Two ball bearings, 12 x 24 x 6 mm, carry a drone's rotor shaft in one straight bore of 23.99 mm. Their facing sides must stay 14 mm apart. The rotor's thrust, up to 130 N, pulls the lower bearing upward. This part has to pass that force from the lower bearing's outer ring to the upper one's, which rests against a lip.

At its face an outer ring reaches from 20.5 to 24 mm diameter. The inner rings, 15.8 mm outside, and the 12 mm shaft turn at up to 4,400 rpm and must not be touched. The part is slipped in by hand before the lower bearing is pressed home. 360 a year.

Only the outer rings may be touched, so the part is a plain sleeve. The bore is 21 mm, well clear of the 15.8 mm inner rings, and the wall lies wholly against the outer rings' faces.

Outside it measures 23.9 mm, which leaves 0.09 mm in the bore: it slides in by hand yet cannot sit off-centre enough to matter. The section is 102 mm², so 130 N gives 1.3 MPa. Strength is no issue, and aluminium 6061-T6 keeps it light.

What counts is the length of 14 mm and two parallel ends, because a tilted end would tilt a bearing. It is therefore turned from tube and faced at both ends. Small chamfers of 0.3 mm on the outer edges ease it into the bore.

CAD program (build123d, mm):

```python
"""Bearing spacer."""

from build123d import *

CARRIER_Z = 7
CARRIER_LIP_D = 21
BEARING_D = 24
BEARING_W = 6
BEARING_Z = (CARRIER_Z, 27)
SPACER_L = BEARING_Z[1] - BEARING_Z[0] - BEARING_W
SPACER_SECTION = [(CARRIER_LIP_D, 0), (BEARING_D - 0.1, 0, 0.3), (BEARING_D - 0.1, SPACER_L, 0.3), (CARRIER_LIP_D, SPACER_L)]


def chamfered(section):
    """The corners of a half section as (radius, place), with its chamfers cut."""
    corners = [Vector(p[0] / 2, p[1]) for p in section]
    points = []
    for k, (corner, entry) in enumerate(zip(corners, section)):
        neighbours = corners[k - 1], corners[(k + 1) % len(corners)]
        points += [corner + (n - corner).normalized() * entry[2] for n in neighbours] if len(entry) > 2 else [corner]
    return [(p.X, p.Y) for p in points]


def half_section(section, axis=Axis.Z):
    along_z = axis == Axis.Z
    with BuildSketch(Plane.XZ if along_z else Plane.XY) as half:
        with BuildLine():
            Polyline([(r, s) if along_z else (s, r) for r, s in chamfered(section)], close=True)
        make_face()
    return half.sketch


section = SPACER_SECTION

half = half_section(section)
with BuildPart() as piece:
    revolve(half, Axis.Z)

result = piece.part
```
